- A dummy water tank for the house of a 1:87 steam shovel; it is never filled, but is seen through the open doorway.
- Datum: deck top at the swing axis; x rearward, left is -y.
- It stands in the rear left corner, located by two kerbs 0.8 mm high with faces at y -13.2 and x 32.7.
- On its inner side a machinery frame has its outer face at y -7.6.
- The roof's ribs come down to 24.3 mm above the deck.
- It should show a filler on top.
- Home builders glue and paint it; the maker moulds plastic kits and wants no moving tool parts for a piece like this.
- 5,000 a year.

A solid block of this size would cool slowly and sink on the faces that show. The tank is therefore a polystyrene cup, open below, moulded over a plain core with no slides. The open rim stands on the deck and is hidden there.

It is 8 x 5 mm at the foot and 18 mm high, with walls and top of 0.8 mm. That leaves 0.1 mm to the side kerb and 0.5 mm to the machinery frame, and the rear face meets the rear kerb. The two kerbs place it without a peg.

Inside and outside both have half a degree of draft, which takes about 0.16 mm off each side by the top and keeps the wall even. The corners are rounded, 1.3 mm outside and 0.5 mm inside. The filler is a 2 mm disc, 0.4 mm high, in line with the draw.

CAD program (OpenSCAD, mm):

```openscad
// Water tank. The origin is the middle of its foot, which stands on the deck at x 28.7, y -10.6 from the brief's datum.

$fn = 96;

WALL = 0.8;
DRAFT = 1.0;
BIN_L = 8;
BIN_W = 5;
TANK_H = 18;
FILLER_H = 0.4;
FILLER_D = 2;
CORNER_R = 1.3;
EPS = 0.01;

// Tapered block with rounded corners; below extends it under z = 0 along the same draft.
module drafted_block(inset, below = 0) {
    r = CORNER_R - inset;
    h = TANK_H - inset;
    slope = tan(DRAFT / 2);

    hull()
        for (x = [-1, 1], y = [-1, 1])
            translate([x * (BIN_L / 2 - CORNER_R), y * (BIN_W / 2 - CORNER_R), -below])
                cylinder(h = h + below, r1 = r + below * slope, r2 = r - h * slope);
}

module filler() {
    translate([0, 0, TANK_H - EPS])
        cylinder(h = FILLER_H + EPS, d = FILLER_D);
}

union() {
    difference() {
        drafted_block(0);
        drafted_block(WALL, below = EPS);
    }
    filler();
}
```
